- Needed: 100 a year, for a radio-controlled robot that works on power lines.
- It holds three antennas and the main switch between two side plates.
- Datum: the middle of the span. The side plates' inner faces stand at x = ±187.
- Each side plate has two 4.5 mm holes, 18 apart across the bar and centred on it, for M4 screws that reach in by 8 mm.
- Antennas: M8 studs with 8 mm of thread, at x = 83, 118 and -97, all pointing the same way, square to the bar.
- Switch: 12 mm threaded body at x = -176, same direction, with a nut behind that is 14 across flats.
- Load: someone may grab the bar at mid-span with 100 N. A hammer shakes the robot at 18 Hz.
- Outdoors, to -40 °C.

A straight piece with holes on one line calls for flat bar: 30 x 8 mm 6061-T6, sawn to 374 mm, milled to 26 mm wide, as that is no stock width, then drilled and tapped. It needs no tool.

The 8 mm thickness gives the antenna studs their full thread, so they need no nuts. Pulled at mid-span by 100 N, the bar sees 100 x 374 / 4 = 9350 N mm, which over a section modulus of 26 x 8² / 6 = 277 mm³ is 34 MPa.

The 26 mm width comes from the ends. Each has two M4 threads, 9 deep, at 9 mm either side of the middle, which leaves 4 mm from their axes to the edge. They run in beside the switch's 12.2 mm hole and pass it by about 1 mm, so they could hardly sit closer together. Two screws at each end also keep the bar from turning.

The model, in CadQuery:

```python
"""Antenna bar."""

import cadquery as cq

SIDES = (1, -1)  # both ways from the middle
PITCH = {3: 0.5, 4: 0.7, 5: 0.8, 6: 1.0, 8: 1.25}  # ISO metric coarse
CHEEK_X = 187
ANTENNA_X = (83, 118)
WHIP_X = -97
BAR_W = 26
BAR_T = 8
BAR_BOLT = 9
SWITCH_X, SWITCH_D = -176, 12


def tap(body, plane, points, d, depth):
    """A blind thread, drilled three pitches deeper."""
    face = cq.Workplane(plane)
    return (
        body.copyWorkplane(face)
        .pushPoints(points)
        .hole(d, depth)
        .copyWorkplane(face)
        .pushPoints(points)
        .hole(d - PITCH[d], depth + 3 * PITCH[d])
    )


front = cq.Workplane("XZ", origin=(0, -BAR_T / 2, 0))

bar = (
    cq.Workplane("XY")
    .box(2 * CHEEK_X, BAR_T, BAR_W)
    .copyWorkplane(front)
    .pushPoints([(x, 0) for x in (*ANTENNA_X, WHIP_X)])
    .hole(8)
    .copyWorkplane(front)
    .pushPoints([(SWITCH_X, 0)])
    .hole(SWITCH_D + 0.2)
)
for side in SIDES:
    end = cq.Plane(origin=(side * CHEEK_X, 0, 0), xDir=(0, 1, 0), normal=(side, 0, 0))
    bar = tap(bar, end, [(0, way * BAR_BOLT) for way in SIDES], 4, 9)

result = bar
```
